The nut ends the vibrating length of eleven oud strings and sends them down into a pegbox that is bent sharply back.

Datum: the nut's seat on the neck, at its front edge. The seat is 36 mm wide and 5 mm long. In front stands the end of the fingerboard, whose surface is 3 mm above the seat. The strings must pass 0.5 to 1 mm above that surface and leave the back at about 75 degrees downward.

Across, the single bass (1.04 mm) lies at −13 mm. Five pairs of thinner strings, up to 0.84 mm, follow at a pitch of 5 mm, 2 mm apart in the pair, the last string at +13 mm. Each string pulls 36 N and has to slide when tuned. All together they press the nut down and forward with about 480 N. The cost must stay low. We make 150 a year.

String pressure holds this part against its seat and the fingerboard, so it needs only a spot of glue. I choose white acrylic, 5 mm sheet: cheap, even, and already the right thickness.

The block is 4.4 mm high with grooves 0.8 mm deep. Their floors are highest at the front edge, 3.6 mm above the seat, so the strings clear the board by 0.6 mm and their vibrating length ends at one sharp line.

Behind that edge each floor falls by 10 degrees, then turns through 65 degrees on a 3 mm radius to leave at 75 degrees. Behind the front edge the string meets no sharp corner, which matters when it has to slide under 36 N. The top edge at the back is rounded to 2 mm.

The bass groove is 1.5 mm wide, the others 1 mm, which suits a small cutter. The grooves are cut from above first, then from behind.

CAD program (OpenSCAD, mm):

```openscad
// Nut. Bone on some ouds, white acrylic here.

$fn = 96;

NUT_W = 36;
NUT_T = 5;
NUT_COURSES = [5, 2];  // pitch of the pairs, and gap in a pair
NUT_H = 4.4;
NUT_ROUND = 2;
GROOVE_WIDTHS = [1.5, for (i = [1:10]) 1];
GROOVE_H = 0.8;
GROOVE_FALL = 10;
GROOVE_PATH = [[3.7, 0], [3, -65], [1, 0]];  // its floor turns the string into the pegbox

eps = 0.01;

// Across the oud, from the bass string: that lies at -X, uppermost for a right-handed player.
function string_places(pitch, gap) =
    let (edge = (5 * pitch + gap / 2) / 2)
    [-edge, for (course = [1:5], side = [-1, 1]) course * pitch - edge + side * gap / 2];

// Sweeps a section along tangent lines [length, 0] and clockwise arcs [radius, -angle].
// The path starts along +X; the section's X points to the left of it, its Y to +Z.
module chain(steps, i = 0) {
    if (i < len(steps)) {
        size = steps[i][0];
        angle = steps[i][1];
        if (angle == 0) {
            translate([-eps, 0, 0])
                rotate([90, 0, 90])
                    linear_extrude(height = size + 2 * eps)
                        children();
            translate([size, 0, 0])
                chain(steps, i + 1) children();
        } else {
            translate([0, -size, 0]) {
                rotate(90 + angle)
                    rotate_extrude(angle = -angle)
                        translate([size, 0])
                            children();
                rotate(angle)
                    translate([0, size, 0])
                        chain(steps, i + 1) children();
            }
        }
    }
}

// Round at the floor, open at the top.
module groove_section(width) {
    hull() {
        translate([width / 2, 0])
            circle(d = width, $fn = 48);
        translate([width / 2, -width / 2])
            square([NUT_H - width / 2, width]);
    }
}

// It starts 1 ahead of the nut, and is highest at the nut's front edge.
module groove(x, width) {
    translate([x, -1, NUT_H - GROOVE_H + tan(GROOVE_FALL)])
        rotate([90, 0, 90])
            rotate(-GROOVE_FALL)
                chain(GROOVE_PATH)
                    groove_section(width);
}

module blank() {
    rotate([90, 0, 90])
        linear_extrude(height = NUT_W, center = true)
            hull() {
                square([NUT_T, NUT_H - NUT_ROUND]);
                square([NUT_T - NUT_ROUND, NUT_H]);
                translate([NUT_T - NUT_ROUND, NUT_H - NUT_ROUND])
                    circle(r = NUT_ROUND);
            }
}

module nut() {
    places = string_places(NUT_COURSES[0], NUT_COURSES[1]);
    difference() {
        blank();
        for (i = [0:len(places) - 1])
            groove(places[i], GROOVE_WIDTHS[i]);
    }
}

nut();
```
